Twelve times a year we need a support for a hand-turned shaft, 32 mm in diameter, close to its handwheel. The shaft is level and is borne properly at its far end; here it only has to be kept from swaying when someone leans on the 160 mm wheel, say with 150 N. The one thing to fix to is a sloping strut of 80 mm square tube beside it. At the shaft's height the strut's face is 27 mm from the shaft's axis. It leans over the shaft as it rises: 42 mm away at 45 mm below the axis, and 12 mm away at 45 mm above. It also leans 16° along the shaft, away from the wheel as it rises.

The shaft turns slowly and seldom, so a plain hole will do and no bearing is needed. I make the steady from a single S355 plate, 12 mm thick, standing square to the shaft.

The hole is 32.3 mm. The 0.3 mm of play keeps the shaft from binding, since its true bearing is elsewhere and the plate is welded to a tube that may be slightly out.

One edge is cut to the strut's slope, from 42 mm at the bottom to 12 mm at the top, so it meets the tube along its whole height without packing. The cut is square to the plate, so with the strut's lean along the shaft it touches on the face away from the wheel and stands 1.1 mm off on the other, which the weld fills. The plate is 90 mm high, which gives a long weld for so small a load. On the free side it reaches 45 mm from the axis and leaves about 29 mm of metal beyond the hole, with 12 mm corner radii because hands come near.

Laser cutting makes slope and hole in one go. The plate is then welded on and painted with the frame, with the hole plugged: a coat of 0.1 mm would take 0.2 mm of the 0.3 mm of play.

The model, in CadQuery:

```python
"""Strut steady."""

import math
import cadquery as cq

BED_TOP = 380
TUBE = 80
BASE_PLATE_T = 20
BASE_TOP = BED_TOP + BASE_PLATE_T + TUBE
LEG_LEAN = 16
STRUT_LEAN = 19
STRUT_FOOT_X = 3180
GUIDE_Z = 787
END_GUIDE_X = 3000
SHAFT_D = 32
STEADY_T = 12
STEADY_H = 90


def sin(degrees):
    return math.sin(math.radians(degrees))


def cos(degrees):
    return math.cos(math.radians(degrees))


def tan(degrees):
    return math.tan(math.radians(degrees))


def strut_face(z):
    along = (GUIDE_Z - BASE_TOP) / cos(LEG_LEAN) + z * cos(LEG_LEAN) + STEADY_T / 2 * sin(LEG_LEAN)
    return STRUT_FOOT_X - END_GUIDE_X - TUBE / 2 / cos(STRUT_LEAN) - along * tan(STRUT_LEAN), z


plate = (
    cq.Workplane("XZ")
    .polyline([(-45, -STEADY_H / 2), strut_face(-STEADY_H / 2), strut_face(STEADY_H / 2), (-45, STEADY_H / 2)])
    .close()
    .extrude(STEADY_T / 2, both=True)
    .edges("|Y and <X")
    .fillet(12)
    .faces("<Y")
    .workplane(origin=(0, 0, 0))
    .hole(SHAFT_D + 0.3)
)

result = plate
```
